- Connects two stacked circuit boards in a motor drive: supply and signals pass from one to the other.
- Datum: top face of the lower board, which is 1.6 mm thick with 1.0 mm plated holes.
- The upper board's underside is 12 mm above. A socket hangs from it with its mouth at 3.5 mm; it takes 0.64 mm square pins on a 2.54 mm grid, up to 6.5 mm deep, at 3 A a contact.
- Current: 8 A at full power and 15 A peak, out and back, plus 14 other lines.
- Two board posts leave 38 mm of length between them.
- A metal floor lies 4.5 mm below the lower board.
- Soldered once, then plugged a few times in its life. 3,000 a year.

Fifteen amperes at 3 A a contact need five pins; six each way leave a reserve. With the 14 other lines that makes 26 pins. In one row they would be 66 mm long, but only 38 are free, so they stand in two rows of 13, which take 33 mm.

This is a catalogue size, and a bought header costs far less than a tool of our own. Its bar is moulded in glass-filled PBT, which bears soldering heat.

The bar is 2.54 mm high and stays almost 1 mm below the socket's mouth, so the board posts, not the connector, set the distance between the boards. The pins stand 6 mm above the bar. They enter the socket by 5 mm and stop well before its bottom. The tails are 3 mm long and come 1.4 mm out of the board, enough for a solder joint and 3.1 mm clear of the metal floor.

CAD program (CadQuery, mm):

```python
"""Stack header."""

import cadquery as cq

STACK_PORT = (13, 2, 2.54, 1, (0, 29.5), 0)
PIN_TAIL = 3
HEADER_PIN = 0.64
HEADER_OUT = 6

poles, rows, pitch, hole = STACK_PORT[:4]
bar = STACK_PORT[2]

header = (
    cq.Workplane("XY")
    .box(poles * pitch, rows * pitch, bar, centered=(True, True, False))
    .faces(">Z")
    .workplane()
    .rarray(pitch, pitch, poles, rows)
    .rect(HEADER_PIN, HEADER_PIN)
    .extrude(HEADER_OUT)
)

tails = (
    cq.Workplane("XY")
    .rarray(pitch, pitch, poles, rows)
    .circle(hole / 2 - 0.04)
    .extrude(-PIN_TAIL)
)

result = header.union(tails)
```
